The supply, host and stop leads of a turntable plug in at this panel on the front of its base, in rain. It lies on a gasket in a recess 216 x 69 mm with 4 mm corners. Measured from the recess's centre, there are M3 threads at (±101.5, ±28.5) and (0, ±28.5), and behind lies a window 193 x 50 mm with a 29 mm square bay centred at (76, -15). It has to take three signal sockets with 28 mm square flanges and M2 holes at ±11 mm; one data socket with a 25 mm flange and holes at ±9.5 mm; one M16 round connector, 24 mm across; and a status light bar, 20 x 3.6 mm. The square sockets' tails are 18 mm across. Plugs are fitted by hand. Forty a year are made.

Five connectors need room for fingers, on a sheet stiff enough to press a gasket. The panel is 3 mm 5052, 215 x 68 mm, laser cut and anodised. That leaves 0.5 mm of play all round in the recess.

Three millimetres also gives the M2 flange screws seven turns of thread, so no nuts are needed behind the sockets. The sixteen M2 holes are drilled and tapped after cutting.

The fittings stand 39 to 43 mm apart sideways, which leaves at least 12 mm between flanges for a hand on the plug's ring. The last socket is set 14 mm lower than the others to make room for the light bar above it. Its lower screws come through 26 mm below the centre, past the plain window's edge, and so stand in the bay. The sockets have 18.5 mm holes and the round connector 16.3 mm.

The model, in FreeCAD:

```python
"""Base panel."""

import FreeCAD as App
import Part
from FreeCAD import Vector

CLEARANCE = {2: 2.4, 3: 3.4, 4: 4.5, 5: 5.5, 6: 6.6, 8: 9}  # ISO 273 medium


def corners(x, y):
    return [(-x, -y), (x, -y), (x, y), (-x, y)]


PANEL_T = 3
PANEL_R = 3.5
BASE_PANEL = (215, 68)
BASE_PANEL_SCREWS = corners(101.5, 28.5) + [(0, -28.5), (0, 28.5)]
BLUE_SCREW = 11
DATA_SCREW = 9.5
SOCKET_HOLE = 18.5
GLAND_HOLE = 16.3
LAMP_SLOT = (20.4, 4)

BASE_LAYOUT = {
    "size": BASE_PANEL,
    "screws": BASE_PANEL_SCREWS,
    "blue": [(-7, -1), (33, -1), (76, -15)],
    "data": [(-46, -1)],
    "black": [(-85, -1)],
    "lamp": [(76, 14)],
}


def flange_taps(layout):
    spots = [(x + dx, y + dy) for group, pitch in ((layout["blue"], BLUE_SCREW), (layout["data"], DATA_SCREW)) for x, y in group for dx, dy in corners(pitch, pitch)]
    return drill(spots, 2)


def drill(spots, d):
    return [Part.makeCylinder(d / 2, PANEL_T, Vector(x, y, 0)) for x, y in spots]


def slot(x, y, length, width):
    r = width / 2
    a = length / 2 - r
    edges = [
        Part.LineSegment(Vector(x - a, y - r, 0), Vector(x + a, y - r, 0)).toShape(),
        Part.Arc(Vector(x + a, y - r, 0), Vector(x + a + r, y, 0), Vector(x + a, y + r, 0)).toShape(),
        Part.LineSegment(Vector(x + a, y + r, 0), Vector(x - a, y + r, 0)).toShape(),
        Part.Arc(Vector(x - a, y + r, 0), Vector(x - a - r, y, 0), Vector(x - a, y - r, 0)).toShape(),
    ]
    return Part.Face(Part.Wire(edges)).extrude(Vector(0, 0, PANEL_T))


layout = BASE_LAYOUT

length, width = layout["size"]
sheet = Part.makeBox(length, width, PANEL_T, Vector(-length / 2, -width / 2, 0))
upright = [e for e in sheet.Edges if e.BoundBox.ZLength > PANEL_T / 2]
sheet = sheet.makeFillet(PANEL_R, upright)

holes = []
for spots, d in ((layout["screws"], CLEARANCE[3]), (layout["blue"] + layout["data"], SOCKET_HOLE), (layout["black"], GLAND_HOLE)):
    holes += drill(spots, d)
holes += [slot(x, y, *LAMP_SLOT) for x, y in layout["lamp"]]
holes += flange_taps(layout)

result = sheet.cut(holes)
Part.show(result)
```
